Spare batteries for this quadcopter ride loose in pockets, so the soft cell needs a hard tray; a separate lid closes it. Datum: tray centre at ground level, z up, front toward −y. The craft's belly is at z = 11.5. Folded arms leave 34 mm in width and 32 mm in length, and the tray must clear the ground by 1.5 mm. The cell is 20 × 22 × 6 mm, with a board 18.5 × 5.2 mm behind it that carries a socket, which is pushed rearward as the battery goes on. The cell warms in use. The lid, 21.6 × 28.2 mm, drops in with its top at z = 11.4 and rests at z = 9.2 near its corners; it is cemented. As the battery slides forward under the belly, a sprung nose 4 mm wide, round underneath with a radius of 1.6 mm and reaching down to z = 10.7, must ride over the front wall. Pull on the tray: 20 N down. 300,000 a year.

ABS takes pocket knocks and cements well to a lid. The tray is injection moulded, open upward, with walls 1.1 mm thick.

Outside it is 24 × 30.6 mm, from z = 1.9 to 11.4, so it clears belly and ground. The inside, 21.8 × 28.4 mm at the rim, leaves 0.9 mm beside the cell, and the inner floor meets the walls in a radius. The rear wall stands close behind the socket and backs it when the battery is pushed home.

A small rib in each corner carries the lid at z = 9.2. The ribs reach only 0.5 mm in from the side walls and 1 mm from the end walls. That leaves 0.4 mm beside the soft cell, so none presses on it.

The floor is closed. Slots in it would let heat out, but they would also open onto the soft cell, only 1.2 mm inside, where a pin or paper clip in the same pocket could pierce it and start a fire. Ten slots of 3.4 × 1.6 mm would be only 8% of the floor, and the thin plastic passes the heat nearly as well. A bevel on the front wall's edge lifts the sprung nose. Underneath, a label panel and a thumb arrow are sunk 0.1 mm.

The part in CadQuery (millimetres):

```python
"""Battery case."""

import math
import cadquery as cq

STOUT_WALL = 1.1  # of the arms, feet and battery, which take the knocks
FINE_DRAFT = 0.5
PLAY = 0.1  # on each side of a moulded running or glued fit
BELLY_Z = 11.5
CASE_W, CASE_L, CASE_Z0, CASE_Z1 = 24, 30.6, 1.9, BELLY_Z - PLAY
CASE_CORNER, CASE_EDGE = 1.2, 0.4
CASE_INSIDE_CORNER = 0.7
LABEL_W, LABEL_L, LABEL_DEEP = 20, 6.6, 0.1  # sunk panel in the underside
CASE_FLOOR_Z = CASE_Z0 + LABEL_DEEP + STOUT_WALL  # the floor is closed, so that no pin reaches the soft cell
LID_T, LID_REST, LID_SKIRT = 1.2, 0.5, 1  # the lid's thickness, the reach of the ribs under its corners, and the depth of the skirts along its sides
LID_Z = CASE_Z1 - LID_T
SKIRT_Z = LID_Z - LID_SKIRT
ARROW_YS, ARROW_W, ARROW_HEAD_W = (7.8, 11.4, 14.4), 4.4, 6  # sunk thumb arrow: tail, neck and point
CATCH_NOSE_W = 4


def draft(height):
    return height * math.tan(math.radians(FINE_DRAFT))


def case_plan(z, inset, corner):
    plan = cq.Sketch().rect(CASE_W - 2 * inset, CASE_L - 2 * inset).vertices().fillet(corner)
    return plan.moved(cq.Location(cq.Vector(0, 0, z)))


def case_block(z0, inset, corner):
    """Drafted block that narrows from the case's top down to z0."""
    d = draft(CASE_Z1 - z0)
    return (
        cq.Workplane("XY")
        .placeSketch(case_plan(z0, inset + d, corner - d), case_plan(CASE_Z1, inset, corner))
        .loft()
    )


def case_skin():
    skin = case_block(CASE_Z0, 0, CASE_CORNER).faces("<Z").edges().fillet(CASE_EDGE)
    underside = cq.Workplane("XY", origin=(0, 0, CASE_Z0))
    label = underside.rect(LABEL_W, LABEL_L).extrude(LABEL_DEEP).edges("|Z").fillet(CASE_EDGE)
    tail, neck, point = ARROW_YS
    flank = [(ARROW_W / 2, tail), (ARROW_W / 2, neck), (ARROW_HEAD_W / 2, neck)]
    arrow = (
        underside.polyline([*flank, (0, point), *[(-x, y) for x, y in reversed(flank)]])
        .close()
        .extrude(LABEL_DEEP)
    )
    return skin.cut(label).cut(arrow)


room = (
    case_block(CASE_FLOOR_Z, STOUT_WALL, CASE_INSIDE_CORNER)
    .faces("<Z")
    .edges()
    .fillet(STOUT_WALL / 2)
)

# the lid rests in the four corners, clear of the pouch
rib = (
    cq.Workplane("XY", origin=(0, 0, SKIRT_Z - LID_Z))
    .rect(2 * (LID_REST + draft(LID_Z)), 2 * (2 * LID_REST + draft(LID_Z)))
    .workplane(offset=LID_Z)
    .rect(2 * LID_REST, 4 * LID_REST)
    .loft()
)
ribs = (
    cq.Workplane("XY")
    .rarray(CASE_W - 2 * STOUT_WALL, CASE_L - 2 * STOUT_WALL, 2, 2)
    .eachpoint(lambda loc: rib.val().moved(loc))
)
room = room.cut(ribs)

# lead-in for the catch's nose
lead_in = (
    cq.Workplane("YZ", origin=(0, -CASE_L / 2, CASE_Z1))
    .polyline([(0, 0), (0, -CASE_EDGE), (2 * CASE_EDGE, 0)])
    .close()
    .extrude(CATCH_NOSE_W / 2 + 2 * PLAY, both=True)
)

result = case_skin().cut(room).cut(lead_in)
```
